The gripper of a palletizing robot has two parallel beams, 31.75 mm square and 512 mm apart between centres. A sheet tray with the valve box hangs between them and needs support at the beams' open ends. Design the crosspiece.

Datum: midway between the beams, at their top face. Each beam has an M8 thread in the middle of its end, 15.9 mm down, 18 mm deep. The tray is 3 mm thick, its top is level with the beams, and it has M6 clearance holes 85 mm either side of the middle, 12.7 mm beyond the beams' ends. Tray, valves and hoses weigh about 3 kg; allow 200 N for jolts and for pull on the conduit. Every gram counts against the payload. 200 a year, in a dusty hall.

A straight bar across both beam ends does the job, so it is sawn from 20 mm square 6061-T6 and only drilled. It is 550 mm long and covers the full width of both beams.

The bar sits 3 mm below the beams' top, so the tray lies on it and ends up level. Two 9 mm holes, 512 mm apart and 12.8 mm below the bar's top, take M8 × 35 screws, which reach 15 mm into the beams. Two M6 threads in the top face, 12 mm deep, hold the tray. They lie 12.7 mm from the beams' ends, so 2.7 mm outside the bar's middle.

With 100 N on each tray screw, 171 mm from the nearer beam, bending is 17 N m; over 1,330 mm³ that is 13 MPa. The screws set the section, not the load: the M8 heads, 13 mm wide, reach 19.3 mm below the bar's top and keep a full seat, and the M6 holes, 16.5 mm deep with their points, leave 3.5 mm of metal below. The bar weighs 0.585 kg. At 25.4 mm square the stress would be 6 MPa, which nothing here needs, and the bar would weigh 0.947 kg, 0.36 kg more, where every gram counts.

CAD program (CadQuery, mm):

```python
"""End bar. The origin is its middle, 13.04 mm below the beams' top; z is up, and the beams lie on its +x side."""

import cadquery as cq

METRIC = {6: (1, 6.6, 10, 5, 11), 8: (1.25, 9, 13, 6, 15)}
TAP_DRILL = {6: 5}

MOUNT_T = 12
STEM_L = 131
YOKE_TOP = -2 * MOUNT_T - STEM_L
YOKE_T = 15.88
BEAM_TOP = YOKE_TOP - YOKE_T
BEAM = 31.75
BEAM_Y = 256
BEAM_Z = BEAM_TOP - BEAM / 2
END_BAR, END_BAR_L, TRAY_T = 20, 550, 3.04
TRAY_SCREW_OUT = 12.7  # the tray's holes, from the beams' ends
END_BAR_Z = BEAM_TOP - TRAY_T - END_BAR / 2


def tapped(size, depth):
    """A tapped hole's cutter, down from the origin. Threads are plain, at the major diameter; blind ones end in the tap drill's point."""
    r = TAP_DRILL[size] / 2
    drilled = depth + 3 * METRIC[size][0]
    return (
        cq.Workplane("XZ")
        .polyline([(0, 0), (size / 2, 0), (size / 2, -depth), (r, -depth), (r, -drilled), (0, -drilled - 0.6 * r)])
        .close()
        .revolve(360, (0, 0, 0), (0, 1, 0))
    )


bar = (
    cq.Workplane("XY")
    .box(END_BAR, END_BAR_L, END_BAR)
    .copyWorkplane(cq.Workplane("YZ", origin=(-END_BAR / 2, 0, BEAM_Z - END_BAR_Z)))
    .pushPoints([(-BEAM_Y, 0), (BEAM_Y, 0)])
    .circle(METRIC[8][1] / 2)
    .cutBlind(END_BAR)
)

for y in (-85, 85):
    bar = bar.cut(tapped(6, 12).translate((END_BAR / 2 - TRAY_SCREW_OUT, y, END_BAR / 2)))

result = bar
```
